Design the hood over the motors on a robot's outer arm, 800 a year. Datum: elbow axis, x forward, z up from the hood's lower edge.

- Arm rim, z 1 to 16: outline round radius 68.1 at x 0 and 62.1 at x 275, cut flat at x −58; M4 threads in both flanks at x 87 and 264, z 8
- Rear strap: face at x −59.5, leaning forward 0.7°; M4 nuts at y ±13, z 27 and 256
- Panel: top at z 287.5, x −41 to 186, 84 wide; M4 nuts at x −33 and 160, y ±35. Stay clear of its Ø70 swivel at x 0, fittings up to x 165, y ±21, and two M4 button heads, Ø7.6, at x 174, y ±14
- Bellows at x 275, standing on z 235: Ø76 flange, 1.5 mm rubber to be squeezed to 1.3, four M3 on Ø65. A Ø47 shaft collar passes through, and a Ø48 bearing holder, already on the shaft, as the hood is lowered
- Live wiring inside: flame class V0

A tall hood with a step, a groove and many openings suits injection moulding in ABS V0. A thermoformed one would need every opening trimmed and its bosses added.

The wall is 2.5 mm. Bends have R1.5 inside and R4 outside along the top edges, so the thickness stays even. The sides lean 0.7°, 3.5 mm over the 290 mm height, and the hood draws straight off its core. The eight screw holes in flanks and back would need slides, so they are drilled in a jig.

The skirt fits the arm's rim with 0.2 mm of play. A groove down the back brings the wall to the strap, and the top rests on the panel.

One window, Ø74 round the swivel and 52 mm wide up to x 180, frees all fittings and both screw heads. At the front the hood steps down to z 235 for the bellows. Four bosses 1.3 mm high limit the rubber's squeeze, and a Ø50 hole passes the collar and the bearing holder.

CAD program (build123d, mm):

```python
"""Cover."""

import functools
import math
from build123d import *

ARM2 = 275
CLEAR = {3: 3.4, 4: 4.5, 5: 5.5, 6: 6.6, 8: 9, 10: 11}


def circle_of(d, count, start=0):
    return [(d / 2 * math.cos(a), d / 2 * math.sin(a)) for a in (math.radians(start + k * 360 / count) for k in range(count))]


def both_sides(*spots):
    return [(x, side * y) for x, y in spots for side in (1, -1)]


def shifted(spots, dx):
    return [(x + dx, y) for x, y in spots]


def tan(degrees):
    return math.tan(math.radians(degrees))


COVER_H, COVER_R, SKIRT_R, COVER_DRAFT, COVER_EDGE, CREASE_EDGE = 290, (67.5, 61), (71, 65), 0.7, 4, 3
CREASE_Z, CREASE_SLOPE = 60, 5.3
BELLOWS_Z, SLANT_X = 235, (231, 192)
TAPER_R, TAPER_SIDE, TAPER_DRAFT = 48, 14, 7
GROOVE_X, GROOVE_Y, GROOVE_Z, GROOVE_FLANK, GROOVE_BLEND = -62, 19, 18, 20, 9
COVER_WALL, QUILL_HOLE = 2.5, 50
COVER_CORNER = COVER_EDGE - COVER_WALL  # the hollow side of each bend in the wall
WINDOW_R, WINDOW_X, WINDOW_Y = 37, 180, 26
SKIRT_SCREWS_X = (87, 264)
SKIRT_SCREW_Z = 8
BACK_SCREWS = [(side * 13, z) for z in (27, 256) for side in (1, -1)]
TOP_SCREWS = both_sides((-33, 35), (160, 35))
LIP_SQUEEZED = 1.3
LIP_BOSS_D = 6.5
CLAMP_SCREWS = circle_of(65, 4, 45)
UP = (Align.CENTER, Align.CENTER, Align.MIN)
DOWN = (Align.CENTER, Align.CENTER, Align.MAX)
CUT = Mode.SUBTRACT


def above(z):
    return Plane.XY.offset(z)


def bore(spots, z, d, depth, plane=Plane.XY):
    """Holes from the level z; a positive depth goes down, a negative one up."""
    with Locations([plane.location * Pos(x, y, z) for x, y in spots]):
        Cylinder(d / 2, abs(depth), align=DOWN if depth > 0 else UP, mode=CUT)


def hull(r0, r1, length=ARM2):
    """The outline round two circles, the first on the origin."""
    s = (r0 - r1) / length
    c = math.sqrt(1 - s * s)
    with BuildSketch() as sketch:
        with BuildLine():
            ThreePointArc((r0 * s, r0 * c), (-r0, 0), (r0 * s, -r0 * c))
            Line((r0 * s, -r0 * c), (length + r1 * s, -r1 * c))
            ThreePointArc((length + r1 * s, -r1 * c), (length + r1, 0), (length + r1 * s, r1 * c))
            Line((length + r1 * s, r1 * c), (r0 * s, r0 * c))
        make_face()
    return sketch.sketch


def outline(corners):
    """A sketch from its corners (x, y), or (x, y, radius)."""
    with BuildSketch() as sketch:
        with BuildLine():
            Polyline([c[:2] for c in corners], close=True)
        make_face()
        for x, y, *radius in corners:
            if radius:
                fillet(sketch.vertices().sort_by_distance((x, y, 0))[0], radius[0])
    face = sketch.sketch.face()
    return face if face.normal_at().Z > 0 else -face


def symmetric(*corners):
    """An outline from the corners of its +y half, given toward -x."""
    return outline([*corners, *[(x, -y, *r) for x, y, *r in corners[::-1]]])


FLANK = math.degrees(math.asin((SKIRT_R[0] - SKIRT_R[1]) / ARM2))


def skirt_screw_planes(r, z):
    """Where the skirt's screws stand on a flank of radius r at the elbow; z points out."""
    s, c = math.sin(math.radians(FLANK)), math.cos(math.radians(FLANK))
    return [Plane((x, side * (r - x * s) / c, z), x_dir=(c, -side * s, 0), z_dir=(s, side * c, 0)) for x in SKIRT_SCREWS_X for side in (1, -1)]


def grooved_plan(radii, inset):
    """The cover's plan at the skirt's edge, with the groove down its back blended in."""
    floor, flare = GROOVE_X - GROOVE_Z * tan(COVER_DRAFT) + inset, 20
    y = GROOVE_Y + inset * tan(GROOVE_FLANK / 2)
    with BuildSketch() as plan:
        add(hull(radii[0] - inset, radii[1] - inset))
        add(symmetric((floor, y), (floor - flare, y + flare / tan(GROOVE_FLANK))), mode=CUT)
        fillet(plan.vertices().group_by(Axis.X)[0], GROOVE_BLEND - inset)
    return plan.sketch


def cover_hood(plan, draft, inset):
    """A plan drawn up to the top, notched for the bellows and rounded."""
    with BuildPart() as hood:
        extrude(plan, COVER_H - inset, taper=draft)
        run = (SLANT_X[0] - SLANT_X[1]) / (COVER_H - BELLOWS_Z)
        foot = SLANT_X[0] - inset * (math.hypot(1, run) - run)
        notch = outline([(foot, BELLOWS_Z - inset, COVER_CORNER + inset), (2 * ARM2, BELLOWS_Z - inset), (2 * ARM2, BELLOWS_Z - inset + 100), (foot - 100 * run, BELLOWS_Z - inset + 100)])
        extrude(Plane.XZ * notch, ARM2, both=True, mode=CUT)
        tops = hood.faces().filter_by(lambda f: f.normal_at().Z > 0.5)
        valley = lambda e: abs(e.center().X - foot) < COVER_EDGE and abs(e.center().Y) < 0.1
        fillet([e for e in tops.edges() if not valley(e)], COVER_EDGE - inset)
    return hood.part


@functools.cache
def cover_body(inset=0):
    """The cover's outside, or with an inset of one wall the room in it."""
    with BuildPart() as body:
        add(cover_hood(grooved_plan(COVER_R, inset), COVER_DRAFT, inset))
        nose = TAPER_R + BELLOWS_Z * tan(TAPER_DRAFT) - inset
        add(cover_hood(hull(nose + ARM2 * math.sin(math.radians(TAPER_SIDE)), nose), TAPER_DRAFT, inset), mode=Mode.INTERSECT)
        add(cover_skirt(inset))
        if not inset:
            with Locations([(ARM2 + x, y, BELLOWS_Z) for x, y in CLAMP_SCREWS]):
                Cylinder(LIP_BOSS_D / 2, LIP_SQUEEZED, align=UP)
    return body.part


def cover_skirt(inset):
    with BuildPart() as skirt:
        extrude(grooved_plan(SKIRT_R, inset), 2 * CREASE_Z, taper=COVER_DRAFT)
        split(bisect_by=Plane((0, 0, CREASE_Z - inset), z_dir=(-tan(CREASE_SLOPE), 0, -1)))
        fillet(skirt.faces().sort_by(Axis.Z)[-1].edges(), COVER_CORNER if inset else CREASE_EDGE)
        add(cover_sill(inset))
    return skirt.part


def cover_sill(inset):
    """The 45 degree ramp in which the groove ends, rounded into the skirt and into the groove's floor."""
    floor = lambda z: GROOVE_X + inset + (z - GROOVE_Z) * tan(COVER_DRAFT)
    z, run = GROOVE_Z - inset * tan(22.5), COVER_WALL
    with BuildPart() as sill:
        extrude(hull(SKIRT_R[0] - inset, SKIRT_R[1] - inset), GROOVE_Z + COVER_EDGE, taper=COVER_DRAFT)
        split(bisect_by=Plane((floor(z), 0, z), z_dir=(1, 0, -1)))
        fillet(sill.edges().sort_by_distance((-SKIRT_R[0], 0, z / 2))[0], COVER_EDGE - inset)
        cove = outline([(floor(z) - run, z - run), (floor(z) + run, z - run), (floor(z + run), z + run), (floor(z), z, COVER_CORNER + inset)])
        extrude(Plane.XZ * cove, GROOVE_Y + 2 * run, both=True)
    return sill.part


def cover_window():
    with BuildSketch() as window:
        add(symmetric((WINDOW_X, WINDOW_Y, 6), (0, WINDOW_Y)))
        Circle(WINDOW_R)
        fillet(window.vertices().filter_by_position(Axis.X, 1, WINDOW_R), 6)
    return window.sketch


COVER_BACK = Plane((GROOVE_X - GROOVE_Z * tan(COVER_DRAFT), 0, 0), x_dir=(0, -1, 0), z_dir=(-1, 0, tan(COVER_DRAFT)))
SKIRT_SEATS = skirt_screw_planes(SKIRT_R[0] - (SKIRT_SCREW_Z - 4) * tan(COVER_DRAFT), SKIRT_SCREW_Z)


def cover_openings():
    """What the mould leaves open in the top and in the ledge."""
    with BuildPart() as openings:
        extrude(above(COVER_H) * cover_window(), -COVER_WALL)
        for spots, z, d, boss in ((TOP_SCREWS, COVER_H, CLEAR[4], 0), ([(ARM2, 0)], BELLOWS_Z, QUILL_HOLE, 0), (shifted(CLAMP_SCREWS, ARM2), BELLOWS_Z, CLEAR[3], LIP_SQUEEZED)):
            with Locations([(x, y, z - COVER_WALL) for x, y in spots]):
                Cylinder(d / 2, COVER_WALL + boss, align=UP)
    return openings.part


with BuildPart() as cover:
    add(cover_body())
    add(cover_body(COVER_WALL), mode=CUT)
    add(cover_openings(), mode=CUT)
    bore(BACK_SCREWS, 1, CLEAR[4], COVER_WALL + 2, COVER_BACK)
    for plane in SKIRT_SEATS:
        bore([(0, 0)], 1, CLEAR[4], COVER_WALL + 2, plane)

result = cover.part
```
